A glowing band runs round the top of a promotional robot, under a hollow plastic dome. This part holds the LED strip behind the band and helps to carry the dome. It stands on a flat aluminium plate, and the dome's flat underside is 51 mm above that, at radii from 255 to 330 mm. The opal band's inner face has a radius of 326 mm. Four dome posts reach out to a radius of 284 mm, and screw heads begin at 301 mm. The self-adhesive strip is 10 mm wide, 2 mm thick and 1.8 m long, and gives 8 W; its lead comes from inside, at the front. The dome weighs about 4 kg, and a hand may press on it with 100 N. 40 a year.

The strip needs a smooth round wall, far enough behind the band that single LEDs don't show as dots. Between the posts at 284 mm and the screw heads at 301 mm I set the wall's outer radius at 294 mm. The strip's face is then 326 - 296 = 30 mm behind the band.

A flat strip of 5052-H32, 1.5 mm thick, is laser-cut and rolled to an open ring. Aluminium also spreads the LEDs' 8 W. The ring is 51 mm high, so the dome rests on its upper edge. Its section is about 1.5 x 1,820 = 2,700 mm², and 140 N on that is negligible; the thickness is there to keep the ring round.

The ring stays open by 4 degrees at the front, about 20 mm. The strip's lead passes through that gap, so no hole is needed. But a full round at 294 mm is 1,847 mm, so a 1.8 m strip would leave 47 mm without LEDs, and only 30 mm behind the band that would show as a dark patch at the front. I therefore ask the lighting's designer for a strip 1.85 m long, of a kind that can be cut every 50 mm. It starts 20 mm past one edge of the gap, goes right round and runs on across the gap to its own start, so both its ends stick to the wall. It sits 18 mm above the plate, which leaves its lead room to pass under it. A bead of adhesive along the lower edge fixes the ring to the plate.

CAD program (build123d, mm):

```python
"""Light ring. Carries the light strip and helps to carry the dome, which the names below call the scoop; the strip runs on across its gap, and the strip's lead passes through under it."""

import math
from build123d import *

CONE_TOP = 1085
CEILING_T = 2
SCOOP_SEAT = 1138
LIGHT_RING_R = 294
LIGHT_RING_T = 1.5
LIGHT_GAP = 2


def sin(a):
    return math.sin(math.radians(a))


def cos(a):
    return math.cos(math.radians(a))


def polar(r, a, z=0):
    return (r * cos(a), r * sin(a), z)


def meridian(a):
    """The upright plane through the axis: x is the radius, y the height."""
    return Plane((0, 0, 0), x_dir=polar(1, a), z_dir=polar(1, a - 90))


def swept(outline, a0=0, a1=360, blends=()):
    """An outline of (radius, height) turned about z; blends are (corner, radius)."""
    with BuildPart() as part:
        with BuildSketch(meridian(a0)) as sketch:
            Polygon(*outline, align=None)
            for corner, r in blends:
                fillet(sketch.vertices().sort_by_distance(corner)[0], r)
        revolve(axis=Axis.Z, revolution_arc=a1 - a0)
    return part.part


CEILING_TOP = CONE_TOP + CEILING_T
BAND_H = SCOOP_SEAT - CEILING_TOP
r0 = LIGHT_RING_R - LIGHT_RING_T
r1 = LIGHT_RING_R
z0 = 0
z1 = BAND_H
a0 = LIGHT_GAP
a1 = 360 - LIGHT_GAP

result = swept([(r0, z0), (r1, z0), (r1, z1), (r0, z1)], a0, a1)
```
